Two legs carry the swinging frame of a robot's arm, which makes 80 a year. Measured up the leg from its hinge axis, a 32 mm pivot tube, 40 mm long, is welded in at 0, a 30 mm round tie bar passes through at 223 mm, and at 285 mm the next frame member turns inward by 45°, with an outline of 50 mm fore and aft by 40 mm across. The hinge sits in a fork 44 mm wide, beside bush flanges of 1.5 mm on each side; the fork's floor is 35 mm below the axis, and the leg swings over it. Brackets welded to both sides bring in up to 8 kN along the leg, 106 mm ahead of its axis. The frame is painted and works outdoors.

The bracket's force bends the leg with 8 kN × 106 mm = 848 Nm. A 50 × 40 mm tube with a 3 mm wall, its long side fore and aft, still has a section modulus of 6,200 mm³ at the tie bar's hole and bears 137 MPa there; the force along the leg adds 26 MPa. S355 takes over twice that before it yields, and it welds well. The outline also matches the next member, so a cut at 22.5° makes the corner.

At 40 mm wide, with both flanges, the leg fills 43 mm of the fork and keeps 1 mm of play.

The lower end is cut square, 22 mm below the hinge. Its corners then swing on a radius of 33.3 mm and pass the floor with 1.7 mm to spare.

The 32 and 30 mm holes go through both walls, so pivot tube and tie bar can be welded on each side. The pivot tube ends flush with the leg, and the bush flanges leave only 0.5 mm a side in the fork, so its two welds are ground flush before the bushes go in. The tube is sawn from stock and the holes are milled.

The part in CadQuery (millimetres):

```python
"""Lower leg."""

from math import radians, tan
import cadquery as cq

HOOP_TUBE = (50, 40)
TUBE_WALL = 3
TUBE_CORNER = 4
HEEL = 22
KNEE = 285
TIE_Z = 223
FOOT_BOSS_D = 32
CROSS_BAR = 30

MITRE = 22.5

# A length of the hoop along Z; the inside of the hoop lies toward -Y.
half = HOOP_TUBE[1]
last = half * tan(radians(MITRE))
length = HEEL + KNEE + half

bore = (
    cq.Workplane("XY", origin=(0, 0, -HEEL))
    .rect(HOOP_TUBE[0] - 2 * TUBE_WALL, HOOP_TUBE[1] - 2 * TUBE_WALL)
    .extrude(length)
    .edges("|Z")
    .fillet(TUBE_CORNER - TUBE_WALL)
)

side = (
    cq.Workplane("YZ")
    .polyline([(-half, -HEEL), (half, -HEEL), (half, KNEE + last), (-half, KNEE - last)])
    .close()
    .extrude(half, both=True)
)

leg = (
    cq.Workplane("XY", origin=(0, 0, -HEEL))
    .rect(*HOOP_TUBE)
    .extrude(length)
    .edges("|Z")
    .fillet(TUBE_CORNER)
    .cut(bore)
    .intersect(side)
)

foot_boss_hole = cq.Workplane("XZ").circle(FOOT_BOSS_D / 2).extrude(half, both=True)
cross_bar_hole = cq.Workplane("XZ").center(0, TIE_Z).circle(CROSS_BAR / 2).extrude(half, both=True)

result = leg.cut(foot_boss_hole).cut(cross_bar_hole)
```
